This hollow shaft carries the spinning parts of a robot's leg joint. Positions run from its front end.

- Wave generator: bore 32.98 mm, rear face at 15.
- Two ball bearings, 35 × 47 × 7 mm, at 17 to 24 and 45 to 52. Their inner rings are 38.8 mm across outside.
- Motor rotor: a ring with a 60 mm bore at 25.5 to 43.5, bonded on from the front. The stator bore is 73 mm.
- Brake hub: bore 32.98 mm, from 56 to 60.5, pressed on from the rear.
- Encoder ring: bore 33.05 mm; its lip stops on the shaft's rear end at 68.3.
- A cable tube, 26 mm outside, passes through and turns separately.
- Torque 2.6 N m all day, 5.8 N m at the peak; 1,600 rpm.
- The wave generator must run true within 0.02 mm.
- Needed: 120 a year.

Everything goes on from one end or the other, so the shaft steps down both ways from a collar beside the rotor, and every pressed or bonded part but the encoder ring has its own shoulder.

The rotor seat is 59.96 mm, which leaves a 0.04 mm glue gap, and a 62 mm collar stops the ring. The bearing journals are 35.01 mm. Their shoulders are 36.8 mm, below the inner rings' 38.8, so they touch nothing that stands still. Both ends are 33.01 mm, 0.03 mm over the bores of wave generator and brake hub.

A 29 mm bore clears the cable tube by 1.5 mm all round and leaves a 2 mm wall at the ends. At 5.8 N m that wall sees only about 2 MPa in torsion.

I turn it from C45 from both ends and grind the seats, because turning alone won't hold these fits. Steel also grows with the steel rings as the joint warms, so the presses keep their grip.

CAD program (CadQuery, mm):

```python
"""Leg rotor shaft. Its axis is z; the front end lies at z = -35, and the rear end below it at z = -103.3."""

import cadquery as cq

K5 = 0.01
BOND = 0.04


def chamfered(outline):
    """The half section of a round piece: (radius, height) corners, a third number chamfers one."""
    points = []
    for before, corner, after in zip([outline[-1], *outline], outline, [*outline[1:], outline[0]]):
        here = cq.Vector(*corner[:2])
        points += [here + (cq.Vector(*other[:2]) - here).normalized() * corner[2] for other in (before, after)] if len(corner) > 2 else [here]
    return [(p.x, p.y) for p in points]


SHIELD_PILOT = 1.5
BRAKE_FLANGE = 1.5
BRAKE_HUB = (-0.5, -5)
SENSOR_GAP = 2.2
RING_T = 1.5

SHAFT = (35, 33, 29)  # journals, ends, bore
BEARING = (35, 47, 7)
SPRING = (46.6, 41.6, 0.4, 1.5)  # outside, bore, strip, fitted height

GEAR = 52  # length of the reducer's case
SPLINE = 17  # width of the circular spline
MOTOR = (100, 16, 27, 73, 60)  # outside, stack, length over the windings, stator bore, rotor bore
POST = (4, 16, 8, 7, 38.5)  # standoffs: thread, length, stud, across flats, radius

cup_rim = SHIELD_PILOT + 0.5 - GEAR
# Both bearings lie inside the windings' ends.
stack_top = -GEAR - BEARING[2] - 2.5
stack_end = stack_top - MOTOR[1]
rear_bearing = stack_end - 2.5 - BEARING[2]
wall_end = rear_bearing - SPRING[3] - 2
board_top = wall_end - BRAKE_FLANGE - POST[1]
ring_end = board_top + SENSOR_GAP
shaft_end = ring_end + RING_T + 1


def shaft_outline():
    """Wave generator, bearings, rotor and brake hub each go on against a shoulder."""
    journal, end, bore = (SHAFT[0] + K5) / 2, (SHAFT[1] + K5) / 2, SHAFT[2] / 2
    rotor, abut, collar = (MOTOR[4] - BOND) / 2, SHAFT[0] / 2 + 0.9, MOTOR[4] / 2 + 1
    top, front, rear, brake = SPLINE - GEAR, -GEAR - BEARING[2], rear_bearing + BEARING[2], wall_end + BRAKE_HUB[0]
    return [(bore, top), (end, top, 0.3), (end, cup_rim), (journal, cup_rim, 0.2), (journal, front), (abut, front), (abut, stack_top + 1), (rotor, stack_top + 1, 0.3), (rotor, stack_end - 1),
            (collar, stack_end - 1), (collar, rear + 0.5), (abut, rear + 0.5), (abut, rear), (journal, rear), (journal, brake, 0.2), (end, brake), (end, shaft_end, 0.3), (bore, shaft_end)]


def make_rotor_shaft():
    return cq.Workplane("XZ").polyline(chamfered(shaft_outline())).close().revolve(360, (0, 0, 0), (0, 1, 0))


result = make_rotor_shaft()
```
